Three mains pins need a holder that forms the floor of an industrial plug and keeps their cores apart behind it. All distances are from the plug's mouth.

The floor shows at 37. The nylon shroud around it has a 29 mm hole from 37 to 39, then a 32 mm bore back to 49, with a rib at 6 o'clock from 39 to 40.5, 3 wide and 1.2 high.

The pins, 7 mm (earth, 6 o'clock), 5 and 5, stand 120 degrees apart on a 17.5 mm circle. From 37 to 45 each has a straight knurl whose crests are 0.4 over the pin's diameter. A collar 2.5 over the pin's diameter follows at 45, with a 3.8 mm crimp barrel behind it. The socket pushes each pin back with 50 N as the plug goes in, and pulls it forward about as hard as the plug comes out. The crimps end at 53.5. From there 2.8 mm cores converge on a sheath at 66.5.

Rigid PVC is injected behind the floor under pressure. It must not reach the pins' fronts or push the cores together. Glow-wire resistance is required. Quantity: 60,000 a year.

The knurls cut into their seats, so the material must give without cracking. I choose unfilled PA6 V0, injection moulded in one piece, in a mould that parts at the floor's back.

The holes are 0.1 over the pins' diameters, so the pin fronts slide through and the crests bite by 0.3. Bosses with walls of about 2 mm carry the seats back to 45, where the collars bear on them. The floor is 3.5 mm thick and steps from 28.8 to 31.8 mm across. That step rests on the shroud and passes on the pins' pull. The push back goes from the collars into the rigid PVC behind them: on a 5 mm pin, 50 N over 33 mm² is 1.5 MPa, which it bears easily. A notch 3.2 wide takes the rib.

Behind the floor, three vanes of 1.8 mm spread from a 4 mm hub and give each core a bay of its own while the PVC flows. They reach 60, past the crimps and well into the length where the cores converge. As far as 52, a tee 8 mm wide stiffens each vane's outer edge. The sprue feeds through the hub.

The model, in CadQuery:

```python
"""Pin carrier."""

from math import cos, radians, sin
import cadquery as cq

DRAFT = 0.5
PRESS = 0.06
PLAY = 0.1
CHAMFER = 0.3
EDGE = 0.5
SHROUD_DEPTH = 37
WEB_END = 39
FLOOR_D = 29
SPIGOT_BORE = 32
FLOOR_END, SEAT_END, BOSS_WALL, NOTCH_W, NOTCH_DEPTH = 40.5, 45, 2, 3, 1.2
HUB_D, VANE_T, TEE_R, TEE_W = 4, 1.8, 12.5, 8
VANE = [(FLOOR_END, 13), (52, TEE_R), (60, 8)]  # x, radius
PIN_CIRCLE = 17.5
LINE_D = 5
EARTH_D = 7
KNURL_STEP = 0.16  # the pins' straight knurl: its mean diameter over the pin's; its crests are 0.3 larger than the hole
LAY = [cq.Vector(0, -sin(radians(angle)), -cos(radians(angle))) for angle in (0, 120, 240)]
PIN_AT = [way * (PIN_CIRCLE / 2) for way in LAY]
PIN_DS = [EARTH_D, LINE_D, LINE_D]


def turned(*corners):
    """A solid of revolution about x, from corners (x, radius)."""
    return cq.Workplane("XY").polyline(corners).close().revolve(360, (0, 0, 0), (1, 0, 0))


def rod(d, start, end, at):
    return cq.Workplane("YZ", origin=(start, at.y, at.z)).circle(d / 2).extrude(end - start)


def bar(start, end, width, height, z=0.0):
    return cq.Workplane("XY").box(end - start, width, height, centered=(False, True, True)).translate((start, 0, z))


def notch(play=0.0):
    """The shroud's rib at 6 o'clock; with play, the notch that takes it."""
    return bar(WEB_END, FLOOR_END, NOTCH_W + 2 * play, 2 * (NOTCH_DEPTH + play), -SPIGOT_BORE / 2)


def pin_carrier_back():
    """The bosses, and the spacer that keeps each core in a bay of its own."""
    floor = cq.Workplane("YZ", origin=(FLOOR_END, 0, 0))
    length = VANE[-1][0] - FLOOR_END
    vane = floor.center(0, SPIGOT_BORE / 2).rect(VANE_T, SPIGOT_BORE).extrude(length, taper=DRAFT)
    # a tee stiffens each vane's edge
    tee_outline = cq.Sketch().rect(TEE_W, VANE_T).vertices().fillet(EDGE)
    tee = floor.center(0, TEE_R).placeSketch(tee_outline).extrude(VANE[1][0] - FLOOR_END, taper=DRAFT)

    back = floor.circle(HUB_D / 2).extrude(length, taper=DRAFT)
    for angle in (0, 120, 240):
        back = back.union(vane.rotate((0, 0, 0), (1, 0, 0), angle))
    back = back.intersect(turned((FLOOR_END, 0), *VANE, (VANE[-1][0], 0)))
    for angle in (0, 120, 240):
        back = back.union(tee.rotate((0, 0, 0), (1, 0, 0), angle))
    for at, d in zip(PIN_AT, PIN_DS):
        boss = turned((FLOOR_END, 0), (FLOOR_END, d / 2 + BOSS_WALL + PLAY), (SEAT_END, d / 2 + BOSS_WALL), (SEAT_END, 0))
        back = back.union(boss.translate(at))
    return back


rim = SPIGOT_BORE / 2 - PLAY
result = (
    turned((SHROUD_DEPTH, 0), (SHROUD_DEPTH, FLOOR_D / 2 - 2 * PLAY), (WEB_END, FLOOR_D / 2 - PLAY), (WEB_END, rim - CHAMFER), (WEB_END + CHAMFER, rim),
           (FLOOR_END, rim), (FLOOR_END, 0))
    .cut(notch(PLAY))
    .union(pin_carrier_back())
)
for at, d in zip(PIN_AT, PIN_DS):
    result = result.cut(rod(d + KNURL_STEP - PRESS, SHROUD_DEPTH, SEAT_END, at))
```
